- Lets water from a pump into a soft silicone leg, and clamps the leg's root to the pump's cap from inside.
- Datum: end of the cap's nose, on the axis; z into the leg. D shapes (flat below, arched above) are given as width x height.
- Cap: a socket 10.8 mm across and 7.5 mm deep, with three 2 mm ports in its floor on a 4 mm radius. Round its mouth is a D-shaped recess, 13.9 x 14.9 mm, 1.8 mm deep. A 2.9 mm thread-forming screw comes through the axis to z = 1.1.
- Leg: a D-shaped mouth, 16 x 17 mm, which widens at z = 0.4 to 22 x 23 mm, as far as z = 4.1. The leg must not turn.
- Pressure 25 kPa, which pulls the leg off with up to 10 N; flow 12.7 mL in 0.8 s.
- It goes in through the leg's mouth, by hand.
- Six a year, in water for good.

A thin plate behind the leg's mouth, pulled by one central screw, clamps the silicone all round. The plate is a D of 21.4 x 22.4 mm, 2 mm thick, so it overlaps the mouth by 2.7 mm and can still be worked in through the stretched silicone. Drawn down on the nose, it squeezes the root by 0.4 mm.

A D-shaped step, 1.5 mm high, sits in the cap's recess and keeps plate and leg from turning. A 10.5 mm boss below it gives the screw about 5 mm of full thread.

Three 2 mm ports run through plate and boss. They pass 16 mL/s through 9.4 mm², or 1.7 m/s, for a velocity head of 1.4 kPa. The boss ends 1.5 mm short of the socket's floor, so the two sets of ports need not line up.

Only 1 mm of wall is left between screw and ports. Sintered nylon is tough enough to take a formed thread there.

The part in FreeCAD (millimetres):

```python
"""Inlet. Lies inside the leg's root, and is drawn against the cap's nose. z = 0 on the nose."""

import math
import FreeCAD as App
import Part
from FreeCAD import Vector

SLIDE = 0.3
LEAD_IN = 0.5
TAP_PILOT = 2.3
PORT_D = 2
PORT_R = 3.5
INLET_D, INLET_H, INLET_T = 10.5, 6, 2
INLET_KEY_IN, INLET_KEY_H = 9.2, 1.5  # the D-shaped step that keys the inlet in the cap's nose
ROOT_HALF, ROOT_TOP, ROOT_SPRING, ROOT_CORNER = 16, 16.5, -7, 8
RECESS_IN = 5


def arch(half, top, bottom, spring, corner):
    """A conic arch on a flat foot with round corners."""
    ellipse = Part.Ellipse(Vector(0, top, 0), Vector(-half, spring, 0), Vector(0, spring, 0))
    x, y = half - corner, bottom + corner
    d = corner * math.sqrt(0.5)
    section = [
        Part.ArcOfEllipse(ellipse, -math.pi / 2, math.pi / 2),
        Part.LineSegment(Vector(-half, spring, 0), Vector(-half, y, 0)),
        Part.Arc(Vector(-half, y, 0), Vector(-x - d, y - d, 0), Vector(-x, bottom, 0)),
        Part.LineSegment(Vector(-x, bottom, 0), Vector(x, bottom, 0)),
        Part.Arc(Vector(x, bottom, 0), Vector(x + d, y - d, 0), Vector(half, y, 0)),
        Part.LineSegment(Vector(half, y, 0), Vector(half, spring, 0)),
    ]
    return Part.Wire([curve.toShape() for curve in section])


def root_section(inset, z):
    """The D-shaped outline of the leg's root, inset all round."""
    section = arch(ROOT_HALF - inset, ROOT_TOP - inset, inset - ROOT_TOP, ROOT_SPRING + inset / 2, ROOT_CORNER - inset * 0.6)
    return section.translated(Vector(0, 0, z))


plate = Part.Face(root_section(RECESS_IN + SLIDE, 0)).extrude(Vector(0, 0, INLET_T))
key = Part.Face(root_section(INLET_KEY_IN, 0)).extrude(Vector(0, 0, LEAD_IN - INLET_KEY_H))
lead_in = Part.makeLoft(
    [root_section(INLET_KEY_IN, LEAD_IN - INLET_KEY_H), root_section(INLET_KEY_IN + LEAD_IN, -INLET_KEY_H)], True, True
)
body = Part.makeCylinder(INLET_D / 2, INLET_H, Vector(0, 0, -INLET_H))
body = body.makeChamfer(SLIDE, [e for e in body.Edges if e.CenterOfMass.z < 0.01 - INLET_H])
inlet = plate.multiFuse([key, lead_in, body]).removeSplitter()

holes = [Part.makeCylinder(TAP_PILOT / 2, INLET_H + INLET_T + 2, Vector(0, 0, -INLET_H - 1))]
for angle in (90, 210, 330):
    a = math.radians(angle)
    base = Vector(PORT_R * math.cos(a), PORT_R * math.sin(a), -INLET_H - 1)
    holes.append(Part.makeCylinder(PORT_D / 2, INLET_H + INLET_T + 2, base))

result = inlet.cut(holes)
Part.show(result)
```
